This cover forms the front of a display robot's lower leg, which staff pose by hand; it takes only the grip of a hand. From the knee axis, measured down the shin, a flat bar runs to the ankle axis at 340 mm, with its front edge 15 mm ahead of the line between the axes and its mid-plane 5.3 mm to one side, and M4 screws that also hold the rear cover come through it at 90 and 260 mm and stand 6 mm proud. The knee end swings inside the thigh, in an opening 81 mm wide and 38 mm in radius, and the foot has a barrel 84 mm across on the ankle axis; the yearly need is 100.

Since the cover carries nothing, I print a 2.5 mm shell in PA12, then sand and paint it. The calf's changing curve costs nothing extra that way.

It is 78 mm wide, which leaves 1.5 mm on each side in the thigh's opening. The knee end is closed as a barrel that reaches 34 mm from the axis, so it turns inside the 38 mm radius. From there the front swells to 47 mm at the calf. At the ankle I cut the shell back to a radius of 43.5 mm, 1.5 mm clear of the foot's barrel. Alone, that cut would thin the front wall from 2.5 mm to a knife edge over its last 5 mm, which would print ragged and chip under a hand. So I end the front square at 318 mm from the knee axis. There the middle keeps its full 2.5 mm, and towards the sides the round cut meets the outside at more than 45°; the gap to the barrel grows to 3 mm at the front. With the shin leaned fully back, up to 8 mm of the barrel's slot for the bar shows below this end.

Two 13 mm posts stand on the bar's front edge, offset 5.3 mm to meet its mid-plane, and hold M4 inserts. The screws come from behind, pass through the rear cover and the bar, and clamp both covers on it. The shell stops 0.6 mm ahead of the line between the axes, so the posts bear before the seam closes.

The part in FreeCAD (millimetres):

```python
"""Shin front cover."""

import math
import FreeCAD as App
import Part
from FreeCAD import Vector

SHIN = 340
WALL = 2.5
LEG_BAR = 9.53
CALF = [(-34, -39, 39, -34, 34, 4.5), (22, -39, 39, -36, 36, 4.5), (100, -39, 39, -47, 47, 4.5), (220, -39, 39, -47, 47, 4.5), (333, -37, 37, -41, 41, 4)]
ANKLE_R = 42
COVER_END = 318  # square end; further down, the round cut at the ankle would leave a knife edge
BAR_W = 30
DISC_T = 1
BAR_Y = (LEG_BAR + DISC_T) / 2
SHIN_SCREWS = (90, 260)
Y, Z = Vector(0, 1, 0), Vector(0, 0, 1)


def rods(d, starts, way, length):
    return [Part.makeCylinder(d / 2, length, Vector(*p), way) for p in starts]


def block(xs, ys, zs):
    corner = Vector(*(min(s) for s in (xs, ys, zs)))
    return Part.makeBox(*(abs(b - a) for a, b in (xs, ys, zs)), corner)


def spline(points, start, end):
    """A smooth cubic through points at parameters 0, 1, 2 and so on; start and end: the derivatives there."""
    last = len(points) - 1
    ways = [start] + [Vector()] * (last - 1) + [end]
    for _ in range(30):
        for i in range(1, last):
            ways[i] = ((points[i + 1] - points[i - 1]) * 3 - ways[i - 1] - ways[i + 1]) * 0.25
    poles = [points[0], points[0] + start * (1 / 3)]
    for i in range(1, last):
        poles.append(points[i] * 2 - points[i + 1] + (ways[i] * 2 + ways[i + 1]) * (1 / 3))
    poles += [points[-1] - end * (1 / 3), points[-1]]
    curve = Part.BSplineCurve()
    curve.buildFromPolesMultsKnots(poles, [4] + [1] * (last - 1) + [4], [float(k) for k in range(last + 1)], False, 3)
    return curve.toShape()


def section(x, y0, y1, z0, z1, n):
    """The outline across X at x: y0 to y1 wide at mid height, z0 to z1 high. n: 2 an ellipse, 3 full, 6 nearly square."""
    y, half, mid, edges = (y0 + y1) / 2, (y1 - y0) / 2, (z0 + z1) / 2, []
    for high, way in ((z1 - mid, 1), (z0 - mid, -1)):
        turns = [k * math.pi / 400 for k in range(401)]
        rise = [abs(math.sin(t)) ** (2 / n) if 0 < k < 400 else 0 for k, t in enumerate(turns)]
        fine = [Vector(x, y + way * half * math.copysign(abs(math.cos(t)) ** (2 / n), math.cos(t)), mid + high * r) for t, r in zip(turns, rise)]
        run = [0]
        for a, b in zip(fine, fine[1:]):
            run.append(run[-1] + (b - a).Length)
        points = [fine[0]]
        for k in range(1, 12):
            s = run[-1] * k / 12
            i = max(j for j in range(400) if run[j] <= s)
            points.append(fine[i] + (fine[i + 1] - fine[i]) * ((s - run[i]) / (run[i + 1] - run[i])))
        points.append(fine[-1])
        rate = Z * (way * run[-1] / 12)
        edges.append(spline(points, rate, rate * -1))
    return Part.Wire(edges)


def rounded(s, depth):
    """Rows that close the end s over depth: a barrel about Y."""
    x, y0, y1, z0, z1, n = s
    mid, out = (z0 + z1) / 2, []
    for f in (0.12, 0.2, 0.3, 0.4, 0.5, 0.6, 0.7, 0.8, 0.87, 0.93, 0.97, 0.99, 1):
        out.append((x + depth * (1 - math.sqrt(1 - f * f)), y0, y1, mid + (z0 - mid) * f, mid + (z1 - mid) * f, n))
    return out


def even(rows):
    """Rows at even steps, on curves that pass through the given ones and never overshoot them: a loft through uneven sections bulges."""
    steps = [math.hypot(b[0] - a[0], max(abs(v - u) for u, v in zip(a[1:5], b[1:5]))) for a, b in zip(rows, rows[1:])]
    rates = [[(v - u) / h for u, v in zip(a, b)] for a, b, h in zip(rows, rows[1:], steps)]
    slopes = [rates[0], *([2 * p * q / (p + q) if p * q > 0 else 0 for p, q in zip(a, b)] for a, b in zip(rates, rates[1:])), rates[-1]]
    out, count = [], min(max(round(sum(steps) / 15), 20), 40)
    for i in range(count):
        s, k = i * sum(steps) / (count - 1), 0
        while k < len(steps) - 1 and s > steps[k]:
            s, k = s - steps[k], k + 1
        t, h = s / steps[k], steps[k]
        out.append([(1 + 2 * t) * (1 - t) ** 2 * a + t * (1 - t) ** 2 * h * p + t * t * (3 - 2 * t) * b + t * t * (t - 1) * h * q for a, b, p, q in zip(rows[k], rows[k + 1], slopes[k], slopes[k + 1])])
    return out


def laid(rows, wall, start, past):
    if wall:
        slope = lambda k, i: (rows[min(k + 1, len(rows) - 1)][i] - rows[max(k - 1, 0)][i]) / (rows[min(k + 1, len(rows) - 1)][0] - rows[max(k - 1, 0)][0])
        rows = [(r[0], *(r[i] + wall * math.hypot(1, slope(k, i)) * (1 if i % 2 else -1) for i in range(1, 5)), r[5]) for k, r in enumerate(rows)]
        rows[-1] = (rows[-1][0] + past, *rows[-1][1:])
    first = (rows[0][0] + wall, *rows[0][1:])
    return even(rounded(first, max(start - wall, 1)) + rows[1:])


def body(rows, wall=0.0, start=34, past=1.0):
    """A smooth solid along X through rows (x, y0, y1, z0, z1, n).
    start: the depth over which the first end closes, round about Y; the last end is square and open.
    With wall: the room inside, which runs past the open end."""
    return Part.makeLoft([section(*r) for r in laid(rows, wall, start, past)], True, False, False, 8)


def cross_holes(d, places, reach=60):
    return rods(d, [Vector(*p) - Y * reach for p in places], Y, 2 * reach)


FAR = 900


def insert_holes(places, way):
    return rods(5, places, way, 8) + rods(4.4, places, way, 13)


def clamp_posts(xs, y):
    """Taken from a cover's room, these leave posts that bear on the bar's edge."""
    return rods(13, [(x, y, BAR_W / 2) for x in xs], Z, 50)


def clamp_holes(xs, y):
    return insert_holes([(x, y, BAR_W / 2) for x in xs], Z)


room = body(CALF, WALL)
for post in clamp_posts(SHIN_SCREWS, -BAR_Y):
    room = room.cut(post)

part = body(CALF).cut(room)
part = part.common(block((-FAR, FAR), (-FAR, FAR), (0.6, FAR)))
for hole in clamp_holes(SHIN_SCREWS, -BAR_Y) + cross_holes(2 * ANKLE_R + 3, [(SHIN, 0, 0)]):
    part = part.cut(hole)
part = part.cut(block((COVER_END, FAR), (-FAR, FAR), (-FAR, FAR)))

result = part
Part.show(result)
```
